- Holds the left filament feeder on a printer's moving head.
- x is measured back from the rear face of the head's plate, y left from its centre, z up from the nozzle's tip.
- The plate has 3.4 mm holes at y 27.5, z 215 and 234; M3 screws come through from the front and stand 3 mm out.
- The feeder's motor (42.3 square, 22 mm pilot, M3 on a 31 mm square, 0.28 kg) has the centre of its face at x 18, y 60, z 263. The face looks forward and up at 45°. The feeder's body sits on the other side of whatever holds the motor, and its screws pass into the motor.
- Pushing filament loads the feeder with up to 76 N, back and up at 45°, along a line through x 8, y 54, z 273.
- Beside it, a slider fills y 0 to 20 and a fixed column y 0 to 30 from x = 10 back. A switch on the column reaches y 39, and passes up to z = 204.
- 200 a year.

Motor and head plate face different ways, with a column between them. A bent sheet gets round it with two bends: a tilted face for the motor, a wall beside the column, and a flange behind the head's plate. I use 3 mm 5052, which bends at a 3 mm inside radius. It is cut by laser and bent; the screw holes are drilled and tapped afterwards in a jig, so that bending can't shift them.

The wall stands from y 32.5 to 35.5, 2.5 mm off the column. The flange turns inward to 21.5 and clears the slider by 1.5. Its lower edge is at z 207, above the switch.

The wall is a slanting web, parallel to the filament's push. The rearward part of that push, 54 N, acts 32 mm from the flange's inner edge and the two M3 screws only 6, so each sees about 145 N. Tilting adds some 110 N to the upper one. Both thread into the flange itself.

The model, in OpenSCAD:

```openscad
/* Left feeder bracket. Here the rear face of the head's plate lies at x = -48; y runs left from its centre, and z up from the nozzle's tip. */

$fn = 96;
eps = 0.01;

MOTOR_S = 42.3;
MOTOR_P = 31;
MOTOR_PILOT = 22;
MOTOR_HOLES = [for (x = [-1, 1], y = [-1, 1]) [x * MOTOR_P / 2, y * MOTOR_P / 2]];
SLIDER_X = -48;
FEEDER_AT = [-30, 60, 263];
FEEDER_TILT = 45;
FEEDER_T = 3;
FEEDER_WALL_Y = 32.5;
FEEDER_FLANGE_Z = [207, 240];
FEEDER_SCREWS = [[27.5, 215], [27.5, 234]];

t = FEEDER_T;
half = MOTOR_S / 2;
low = FEEDER_FLANGE_Z[0];
high = FEEDER_FLANGE_Z[1];
wall = FEEDER_WALL_Y - FEEDER_AT[1];
edge = SLIDER_X + 2 * t;
y = FEEDER_WALL_Y + t;

function arc(centre, r, from, to) =
    let (steps = $fn / 4)
    [for (i = [0:steps])
        let (angle = from + (to - from) * i / steps)
        centre + r * [cos(angle), sin(angle)]];

// The x and z of a point that lies along the slope of the motor's face and out from it.
function on_slope(along, out) = [
    FEEDER_AT[0] + along * cos(FEEDER_TILT) - out * sin(FEEDER_TILT),
    FEEDER_AT[2] + along * sin(FEEDER_TILT) + out * cos(FEEDER_TILT)
];

// A hole down from a face at z = 0.
module drill(d, depth) {
    translate([0, 0, -depth - eps])
        cylinder(d = d, h = depth + 2 * eps);
}

// The section of a bent sheet, with its outer corner at the origin and its legs along x and y.
module bent(a, b, thick) {
    centre = [2 * thick, 2 * thick];
    polygon(concat(
        [[a, 0]],
        arc(centre, 2 * thick, 270, 180),
        [[0, b], [thick, b]],
        arc(centre, thick, 180, 270),
        [[a, thick]]
    ));
}

// Where the face of the feeder's motor lies on the head: x runs up the slope, z out from the face.
module feeder_place() {
    translate(FEEDER_AT)
        rotate([0, -FEEDER_TILT, 0])
            children();
}

module motor_plate() {
    rotate([90, 0, 90])
        linear_extrude(height = 2 * half, center = true)
            translate([wall, t])
                mirror([0, 1])
                    bent(half - wall, 5 * t, t);
}

// The upright sheet that carries the motor plate; its top runs into the plate's bent wall.
module web() {
    translate([0, y, 0])
        rotate([90, 0, 0])
            linear_extrude(height = t)
                polygon([
                    on_slope(-half, -t),
                    on_slope(half, -4 * t),
                    [edge + 12, low],
                    [edge, low],
                    [edge, high]
                ]);
}

// A square flange on the rear edge of the web.
module flange(length) {
    translate([SLIDER_X, y, low])
        linear_extrude(height = high - low)
            mirror([0, 1])
                bent(3 * t, length, t);
}

difference() {
    union() {
        feeder_place() motor_plate();
        web();
        flange(14);
    }

    feeder_place()
        translate([0, 0, t]) {
            drill(MOTOR_PILOT + 0.4, t);
            for (p = MOTOR_HOLES)
                translate(p) drill(3.4, t);
        }

    for (p = FEEDER_SCREWS)
        translate([SLIDER_X, p[0], p[1]])
            rotate([0, -90, 0])
                drill(3, t);
}
```
